This is the outer shell of a bench centrifuge. It covers the works and forms the chamber in which the rotor turns. Datum: rotor axis, bench at z = 0, front is −y.

1. Rotor: 98.3 mm radius at its lower edge, z = 45.5; it can sway 1.8 mm sideways and dip 3 mm.
2. Motor: 70 mm across, top at z = 80. A rubber seal needs a round 82 mm opening about it.
3. It stands on a steel floor at z = 15, held by 4.2 × 16 mm tapping screws from below at x ±70, y ±50; 13 mm of each enters.
4. Lid hinge: 4 mm rod at y = 120, z = 93, between lugs 52.8 mm apart. A coil spring and a damper, both about 9 mm across, sit round the rod; the lid opens 115°, to a stop on this part. In front its latch tongue, 16 mm wide but 19.5 mm at its root, which also enters this part, comes down between y = −114.5 and −109.
5. Back: snap-in inlet, 27 × 31 mm, and switch, 13 × 19 mm.
6. Front: display, four keys and a knob, readable from above.
7. 90 ml spilled in the chamber stays there.
8. Mains parts inside must not set it alight.
9. At most 270 × 340 mm; 3,000 a year.

The motor's top is 34.5 mm above the rotor's lower edge, so the chamber floor has to climb over it. The floor lies at z = 41.5 and rises from 78 mm radius to a hill at z = 70, with a collar up to z = 76 round the opening. A 90 ml spill stands about 6 mm deep in the ring outside the hill. That is 2 mm above the rotor's lower edge, so it stays there only while the rotor rests: it must be wiped up before the next run, or the rotor throws it up the wall.

Beside the rotor's edge the wall leaves 2.9 mm, and the floor 4 mm, both more than the sway.

Nothing shows that 2.5 mm of ABS holds the pieces if the rotor bursts at its 5,000 rpm. With full tubes, taken as 0.6 kg at 75 mm radius, it then carries 460 J. So a steel guard goes round the chamber: a welded ring of 1 mm stainless steel 304 from z = 44 to 88, 209.4 mm wide inside at the top and tapered 1° like the wall. Stretched by a tenth at its yield stress of 210 MPa, its 29 cm³ take up 610 J.

The ring, 230 g, is asked of the designer of the steel floor. It is pushed up round the wall from below, glued with neutral silicone in a gap of 0.3 mm, and earthed to the floor, because mains leads pass near it. The latch's designer is asked to run the switch lead that passes behind the latch's bracket, 105 mm from the axis, under the bracket's step instead.

The sum spreads the blow over the whole ring, and above z = 88 only the plastic wall and the lid stand in the way. Moulded housings with the guard must therefore pass a burst test with the lid latched before any is sold.

Flame-retardant ABS is injection moulded, because one moulding then gives skin, chamber, hinge knuckle and screw posts. The skin is 2.8 mm thick and the chamber 2.5 mm, with 1 to 2° of draft and rounded inside corners. The posts are cored with a hole from 3.4 to 3.0 mm for the tapping screws.

The panel leans 55° from level; it and the back openings need slides. The hinge bore and the panel's four screw holes lie across the slides' travel and are drilled after moulding. The knuckle is 52 mm wide, which leaves 0.4 mm at each lug.

The part in CadQuery (millimetres):

```python
"""Housing."""

from math import cos, dist, radians, sin, sqrt, tan
import cadquery as cq

SIDES = (-1, 1)
WALL, DRAFT, SKIRT_DRAFT = 2.8, 1, 2
SKIRT_Z, BACK_Y = 27, 132
STATIONS = [  # half the egg from the nose back: skirt x, y; height of the crease; shoulder x, y, z
    (0, -170, 37, 0, -162.5, 62), (40, -163, 41, 32, -156, 73), (70, -142, 55, 56, -136, 100),
    (93, -108, 76, 79, -104, 113), (112, -60, 92, 102, -57, 123), (120, -5, 94, 112, -5, 125),
    (110, 52, 84, 102, 48, 117), (84, 98, 73, 79, 92, 103), (46, 127, 68, 44, 122, 90), (0, 138, 68, 0, 133, 85)]
DECK_R, DECK_CENTRE = 300, (-20, -179)  # the top is an arc, seen from the side
BROW_R, CREASE_R, SHOULDER_R = 24, 6, 3
BOWL_R, BOWL_RIM_Z, BOWL_WALL = 102.5, 121, 2.5  # a steel guard ring is glued round the wall, from z = 44 to 88
BOWL_FLOOR_Z = 41.5
COLLAR_R = 41
COLLAR_Z = 76
COLLAR_H = 6
HILL_FOOT, HILL_TOP = 78, 53  # the hill's flank clears the plate under the motor, 130 mm across with its top at z = 45, as it sways
HILL_R, INSIDE_R = 6, WALL / 2  # foot and top of the hill over the motor; inside corners between walls
POSTS = [(x * 70, y * 50) for x in SIDES for y in SIDES]
SLOT_Y, SLOT_SIZE = -111.75, (21, 7.5)
BADGE_Y, BADGE_SIZE = -123, (46, 8.5)
INLET_AT, INLET_HOLE = (-15, 49), (27, 31)  # IEC 60320 C14 with fuse drawer
ROCKER_AT = (19, 49)
ROCKER_HOLE = (13, 19)
PANEL_TILT, PANEL_WALL, RECESS = 55, 3, 1.2
PANEL = cq.Plane((0, -142.5, 85), (1, 0, 0), (0, -sin(radians(PANEL_TILT)), cos(radians(PANEL_TILT))))
OVERLAY_EDGE = (50.5, 13), (31, -18), -30.3  # top corner, where the flank meets the chin, lowest y
OVERLAY_R = 6
DISPLAY_SIZE, WINDOW_SIZE, WINDOW_T = (49, 19), (55, 23), 1
KEYS = [(-36, 0, 12), (36, 0, 12), (-18, -18, 9), (18, -18, 9)]  # door, start, two programs: x, y, diameter
KNOB_AT = (0, -22)
PANEL_SCREWS = [(x * 32, y) for x in SIDES for y in (8.5, -10)]  # they stay in the housing as studs; the board comes off from inside
PANEL_HOLE = 2.7
PANEL_SINK = 5.7
HINGE_Y, HINGE_Z, LID_OPEN = 120, 93, 115
ROD_D = 4
ROD_PLAY = 0.1
STOP_L = 9
DAMPER_X = (-19.7, -2.7)
DAMPER_R = 4.6
DAMPER_RIBS, DAMPER_RIB_W, DAMPER_RIB_PITCH = 3, 1.6, 6
KNUCKLE_R, KNUCKLE_X, CHEEK, POCKET_R = 6.7, 26, 6, 4.8
LUG_R = 5.5
RIB = 4.2
GUSSET_SLOPE = 44
COIL_X = -1.5
BASE_T = 3
BASE_Z = 12
FLOOR_Z = BASE_Z + BASE_T


def polar(r, angle, origin=(0, 0)):
    return origin[0] + r * cos(radians(angle)), origin[1] + r * sin(radians(angle))


def egg(rows, inset=0.0):
    """A closed curve through a row (x, y, z, lean) at each station and its mirror image, drawn in by inset + lean."""
    def whole(half):
        return [*half[:0:-1], *((-x, *rest) for x, *rest in half[:-1])]
    plan, rows = whole([s[:2] for s in STATIONS]), whole(rows)
    run = [0.0]
    for a, b in zip(plan, plan[1:] + plan[:1]):
        run.append(run[-1] + dist(a, b))
    inward = [cq.Vector(b[1] - a[1], a[0] - b[0], 0).normalized() for a, b in zip(rows[-1:] + rows, rows[1:] + rows[:1])]
    points = [cq.Vector(*row[:3]) + way * (inset + row[3]) for row, way in zip(rows, inward)]
    return cq.Wire.assembleEdges([cq.Edge.makeSpline(points, periodic=True, parameters=run)])


def skirt_line(inset=0.0):
    return egg([(x, y, SKIRT_Z, 0) for x, y, *_ in STATIONS], inset)


def back_plane(inset=0.0):
    return cq.Plane((0, BACK_Y - inset, SKIRT_Z), (1, 0, 0), (0, cos(radians(DRAFT)), sin(radians(DRAFT))))


def housing_body(inset=0.0):
    """The housing's solid form: skirt, scooped band, arched deck, panel face and flat back."""
    crease = [(x, y, z, (z - SKIRT_Z) * tan(radians(SKIRT_DRAFT))) for x, y, z, *_ in STATIONS]
    shoulder = [(*s[3:], 0) for s in STATIONS]
    cap = [(*s[3:5], 140, 0) for s in STATIONS]
    wires = [skirt_line(inset), *(egg(rows, inset) for rows in (crease, shoulder, cap))]
    body = cq.Workplane(obj=cq.Solid.makeLoft(wires, True))
    if not inset:
        body = body.edges().filter(lambda e: e.IsClosed()).sort(lambda e: e.Center().z)[1].fillet(CREASE_R)
    front = (
        cq.Workplane(PANEL)
        .workplane(offset=RECESS - inset * (RECESS + PANEL_WALL) / WALL)
        .rect(900, 900)
        .extrude(300)
    )
    side = (
        cq.Workplane("YZ", origin=(-150, *DECK_CENTRE))
        .circle(DECK_R - inset)
        .extrude(300)
        .cut(front)
        .edges("|X")
        .edges(">Z")
        .fillet(BROW_R - 3 * inset)
    )
    body = body.intersect(side)
    if not inset:
        body = (
            body.faces("%CYLINDER or %PLANE")
            .edges("not %LINE")
            .filter(lambda e: e.Center().z > SKIRT_Z + 1)
            .fillet(SHOULDER_R)
        )
    return body.cut(cq.Workplane(back_plane(inset)).rect(400, 400).extrude(50))


def bowl(grow=0.0):
    """The room that the rotor turns in, with the hill that covers the motor."""
    r, floor, collar = BOWL_R + grow, BOWL_FLOOR_Z - grow, COLLAR_R + BOWL_WALL - grow
    wall = [(r + (z - BOWL_RIM_Z) * tan(radians(DRAFT)), z) for z in (130, floor)]
    hill = [(HILL_FOOT - grow / 2, floor), (HILL_TOP - grow / 2, COLLAR_Z - COLLAR_H - grow), (collar, COLLAR_Z - COLLAR_H - grow)]
    rounds = [(wall[1], 3 + grow), (hill[0], HILL_R + grow), (hill[1], HILL_R - grow)]
    if not grow:  # the collar's underside stays square for the rubber seal's bead
        rounds.append((hill[2], INSIDE_R))
    section = cq.Sketch().polygon([(0, 130), *wall, *hill, (collar - 0.1, COLLAR_Z), (0, COLLAR_Z), (0, 130)])
    for (x, z), radius in rounds:
        section = section.vertices(cq.selectors.NearestToPointSelector((x, z, 0))).fillet(radius).reset()
    return cq.Workplane("XZ").placeSketch(section).revolve(360, (0, 0, 0), (0, 1, 0))


def deck_plane(y):
    """Tangent to the deck on its centre line."""
    rise = sqrt(DECK_R**2 - (y - DECK_CENTRE[0]) ** 2)
    return cq.Plane((0, y, DECK_CENTRE[1] + rise), (1, 0, 0), (0, y - DECK_CENTRE[0], rise))


def overlay_outline(grow):
    (corner_x, top), (chin_x, chin_y), bottom = OVERLAY_EDGE
    chin = cq.Edge.makeThreePointArc(cq.Vector(-chin_x, chin_y, 0), cq.Vector(0, bottom, 0), cq.Vector(chin_x, chin_y, 0))
    flank = cq.Edge.makeTangentArc(chin.endPoint(), chin.tangentAt(1), cq.Vector(corner_x, top, 0))
    brim = cq.Edge.makeLine(cq.Vector(corner_x, top, 0), cq.Vector(-corner_x, top, 0))
    shape = cq.Face.makeFromWires(cq.Wire.assembleEdges([chin, flank, brim, flank.mirror("YZ")]))
    shape = shape.fillet2D(OVERLAY_R, [v for v in shape.Vertices() if v.Center().y > 0])
    return cq.Sketch().face(shape.outerWire().offset2D(grow)[0])


def along_y(profiles, depth):
    """Profiles on the panel, extruded along y until they are this deep in the panel."""
    way = cq.Vector(0, depth / sin(radians(PANEL_TILT)), 0)
    return cq.Workplane().newObject(
        [cq.Solid.extrudeLinear(cq.Face.makeFromWires(wire), way) for wire in profiles.vals()]
    )


def spring_pocket():
    """The room under the knuckle's hood, open to the back, with a way out for each leg of the lid spring."""
    half = KNUCKLE_X - CHEEK
    pocket = (
        cq.Workplane("YZ", origin=(-half, HINGE_Y, HINGE_Z))
        .moveTo(-POCKET_R, 0)
        .lineTo(-POCKET_R, -15)
        .lineTo(15, -15)
        .lineTo(15, 8)
        .lineTo(2.5, 8)
        .lineTo(2.5, POCKET_R)
        .lineTo(0, POCKET_R)
        .threePointArc(polar(POCKET_R, 135), (-POCKET_R, 0))
        .close()
        .extrude(2 * half)
    )
    for x, width, top in ((COIL_X, 2.6, 3), (half - 1.6, 3.2, 8)):
        leg = cq.Workplane(origin=(x, HINGE_Y, HINGE_Z + top - 20)).box(width, 16, 20, centered=(True, True, False))
        pocket = pocket.union(leg)
    return pocket


def rear_cutouts():
    holes = cq.Workplane(back_plane(WALL))
    for (x, z), size in ((INLET_AT, INLET_HOLE), (ROCKER_AT, ROCKER_HOLE)):
        holes = holes.moveTo(x, SKIRT_Z - z).rect(*size)
    return holes.extrude(WALL + 1)


def hinge_bore(d, start, end):
    return cq.Workplane("YZ", origin=(start, HINGE_Y, HINGE_Z)).circle(d / 2).extrude(end - start)


def post_cones(bottom_r, top_r, height):
    cone = cq.Solid.makeCone(bottom_r, top_r, height)
    return cq.Workplane(origin=(0, 0, FLOOR_Z)).pushPoints(POSTS).eachpoint(lambda loc: cone.moved(loc), True)


body, inside = housing_body(), housing_body(WALL).cut(bowl(BOWL_WALL))

# The deck's underside is rounded into the skin, the back and the bowl
room = inside.faces("%CYLINDER").faces(">Y").edges("not <Y").fillet(INSIDE_R)

hood = cq.Sketch().circle(KNUCKLE_R).push([(0, -6)]).trapezoid(2 * KNUCKLE_R + 0.5, 12, 88.8).reset().clean()
knuckle = (
    cq.Workplane("YZ", origin=(-KNUCKLE_X, HINGE_Y, HINGE_Z))
    .placeSketch(hood)
    .extrude(2 * KNUCKLE_X)
    .cut(spring_pocket())
)

# Level ribs under the damper take its torque both ways
ribs = cq.Sketch().rarray(DAMPER_RIB_PITCH, 1, DAMPER_RIBS, 1).trapezoid(DAMPER_RIB_W, 2 * POCKET_R, 90 - DRAFT)
knuckle = knuckle.union(
    cq.Workplane(origin=(sum(DAMPER_X) / 2, HINGE_Y, HINGE_Z - DAMPER_R)).placeSketch(ribs).extrude(-2 * WALL)
)

# The open lid's gussets lie on two stop ribs
lean = 180 - GUSSET_SLOPE - LID_OPEN
heel = polar(LUG_R, lean - 90, (HINGE_Y, HINGE_Z))
toe = polar(STOP_L, lean, heel)
stop = (
    cq.Workplane("YZ", origin=(KNUCKLE_X, 0, 0))
    .polyline([polar(2, lean, heel), (heel[0], 81), (toe[0] + 0.4, 68), toe])
    .close()
    .extrude(RIB + 0.4)
)
knuckle = knuckle.union(stop).union(stop.mirror("YZ"))

housing = (
    body.union(knuckle)
    .cut(room)
    .cut(bowl())
    .union(post_cones(4.2, 4.6, BOWL_FLOOR_Z - 1 - FLOOR_Z))
    .edges("%CIRCLE")
    .filter(lambda e: e.radius() < 5 and abs(e.Center().z - (BOWL_FLOOR_Z - BOWL_WALL)) < 0.01)
    .fillet(INSIDE_R / 2)
    .cut(post_cones(1.7, 1.5, BOWL_FLOOR_Z - BOWL_WALL - FLOOR_Z))
)

# Latch slot and badge recess
housing = housing.cut(
    cq.Workplane(origin=(0, SLOT_Y, 100)).rect(*SLOT_SIZE).extrude(12).edges("|Z").fillet(0.8)
).cut(
    cq.Workplane(deck_plane(BADGE_Y)).workplane(offset=-0.4).slot2D(*BADGE_SIZE).extrude(1, taper=-30)
)

# Panel: the recess flares for a slide, and the openings under the overlay run along y
housing = housing.cut(
    cq.Workplane(PANEL).placeSketch(overlay_outline(0.3)).extrude(2 * RECESS, taper=PANEL_TILT - 92)
)
window = cq.Workplane(PANEL).center(0, -0.35).rect(WINDOW_SIZE[0] + 0.4, WINDOW_SIZE[1] + 1.1)
display = cq.Workplane(PANEL).center(0, -1).rect(DISPLAY_SIZE[0] + 2, DISPLAY_SIZE[1] + 2.2)
controls = (
    cq.Workplane(PANEL)
    .pushPoints([(x, y - 0.5) for x, y, _ in KEYS] + [(KNOB_AT[0], KNOB_AT[1] - 1)])
    .circle(5.5)
)
housing = (
    housing.cut(along_y(window, WINDOW_T))
    .cut(along_y(display, PANEL_WALL))
    .cut(along_y(controls, PANEL_WALL))
    .copyWorkplane(cq.Workplane(PANEL))
    .pushPoints(PANEL_SCREWS)
    .cskHole(PANEL_HOLE, PANEL_SINK, 90, PANEL_WALL)
)

housing = housing.cut(hinge_bore(ROD_D + ROD_PLAY, -KNUCKLE_X, KNUCKLE_X)).cut(rear_cutouts())

result = housing
```
